A robot fingertip needs a soft, high-grip face that presses on objects with up to 12 N and holds about 2 N for hours, indoors. The bone it covers is described from the finger's last hinge, x to the tip and z to the back. Its hard nail has a flat underside at z = -1.3, starts at a collar at x = 5.7 and curves up toward the tip at x = 25.4. Below the nail stands a rib 6 mm wide, reaching z = -7.5, with a neck 4.6 mm wide next to the nail. For the first 2 mm from the collar the rib reaches only z = -6.1, and from x = 11.4 it slopes up to end at the nail at x = 18. On the centreline a 0.7 mm cable slants up to the nail between x = 5.7 and 8.2 and must run free. As the finger curls, the cable steepens and comes in through the pad's underside. The finger may be 17 mm wide and reach z = -11, but only z = -9.7 up to x = 10.3, where the link before it lies close against the pad at full bend. The workshop needs 800 a year.

Silicone grips smooth objects, and it is soft enough to strip off a mould core with undercuts. That allows the pad to close round the rib's narrow neck with a 0.7 mm lip on each side, so a sideways drag is not left to adhesive alone.

The outside is a dome 14.8 mm wide, with its lowest line at z = -9.6. It leaves 2.1 mm of rubber under the rib and 4.4 mm beside it at the widest place, so the pad yields round an edge before the bone is felt. A 1.4 mm slot beside the collar leaves the cable free.

Toward the tip the dome narrows and rises to meet the curved nail. It ends at x = 24.3, about 1 mm short of the nail's edge. The nail can therefore pick at thin things, but a very hard pinch may roll onto it.

CAD program (FreeCAD, mm):

```python
"""Tip pad."""

import math

import FreeCAD as App
import Part
from FreeCAD import Vector

CABLE_SLOT = 1.4


class FINGER:  # the finger's data
    hub = 3.7
    half = 7.4
    tip = 25.4
    depth = 9.7
    nail = -1.3


COLLAR = 1.5
BARB = 0.7


def outline(points):
    """A polygon face; a radius after a point rounds that corner."""
    corners = []
    for i, (p, *radius) in enumerate(points):
        if not radius:
            corners.append((p, p, None))
            continue
        r = radius[0]
        u = (points[i - 1][0] - p).normalize()
        v = (points[(i + 1) % len(points)][0] - p).normalize()
        angle = u.getAngle(v) / 2
        start = p + u * (r / math.tan(angle))
        end = p + v * (r / math.tan(angle))
        middle = p + (u + v).normalize() * (r / math.sin(angle) - r)
        corners.append((start, end, Part.Arc(start, middle, end).toShape()))
    edges = []
    for i, (start, end, arc) in enumerate(corners):
        edges.append(Part.LineSegment(corners[i - 1][1], start).toShape())
        if arc:
            edges.append(arc)
    return Part.Face(Part.Wire(edges))


def across(points, width):
    """A side profile (x, z), extruded evenly to both sides."""
    face = outline([(Vector(x, -width / 2, z), *radius) for x, z, *radius in points])
    return face.extrude(Vector(0, width, 0))


def lengthwise(points, x0, x1):
    """A section (y, z), extruded from x0 to x1."""
    face = outline([(Vector(x0, y, z), *radius) for y, z, *radius in points])
    return face.extrude(Vector(x1 - x0, 0, 0))


def pad_start(d):
    return d.hub + 0.5 + COLLAR


def nail_bed(d):
    """Side profile of all that lies on the pad's side of the nail."""
    return [(pad_start(d), -20), (pad_start(d), d.nail), (0.72 * d.tip, d.nail, 14), (d.tip + 1, 2.2), (d.tip + 1, -20)]


def tip_rib(d):
    """The bone of a fingertip, undercut at its foot and behind the collar for the pad's lips."""
    half = d.half - 4.4
    side = [(half - BARB, d.nail + 1), (half - BARB, d.nail - 1.4), (half, d.nail - 1.8), (half, 2.1 - d.depth, half - 1.5)]
    x0 = pad_start(d) - 0.5
    rib = across([(x0, d.nail + 0.5), (x0, 3.6 - d.depth), (pad_start(d) + 2, 3.6 - d.depth), (pad_start(d) + 2, 2.2 - d.depth),
                  (0.45 * d.tip, 2.2 - d.depth, 3), (0.72 * d.tip, d.nail + 0.5)], 20)
    rib = rib.common(lengthwise([*side, *[(-y, *rest) for y, *rest in side[::-1]]], 0, d.tip))
    # The pull cable's way through the pad
    slot = Part.makeBox(tip_way(d) + 0.8 - x0, CABLE_SLOT, d.nail + d.depth + 1, Vector(x0, -CABLE_SLOT / 2, -d.depth - 1))
    return rib.fuse(slot).removeSplitter()


def tip_way(d):
    """Where the pull cable comes up through the nail."""
    return d.hub + 4.5


def tip_dome(d):
    """The round of a fingertip: share of its length, of its width, and of the rise of its middle."""
    rows = [(-0.05, 1, 0), (0.15, 1, 0), (0.34, 0.99, 0.02), (0.5, 0.96, 0.14), (0.66, 0.88, 0.32), (0.82, 0.71, 0.58), (0.93, 0.5, 0.82), (1, 0.23, 1)]
    x0, z0 = pad_start(d), d.half - d.depth + 0.1
    upright = App.Rotation(Vector(1, 0, 1), 180)  # each circle faces +x and starts at its top
    sections = []
    for along, wide, rise in rows:
        center = Vector(x0 + along * (d.tip - 1.1 - x0), 0, z0 + rise * (1.2 - z0))
        circle = Part.makeCircle(wide * d.half)
        circle.Placement = App.Placement(center, upright)
        sections.append(Part.Wire(circle))
    return Part.makeLoft(sections, True, False, False, 8)


d = FINGER

pad = tip_dome(d)
pad = pad.common(across(nail_bed(d), 30))
pad = pad.cut(tip_rib(d)).removeSplitter()

result = pad
Part.show(result)
```
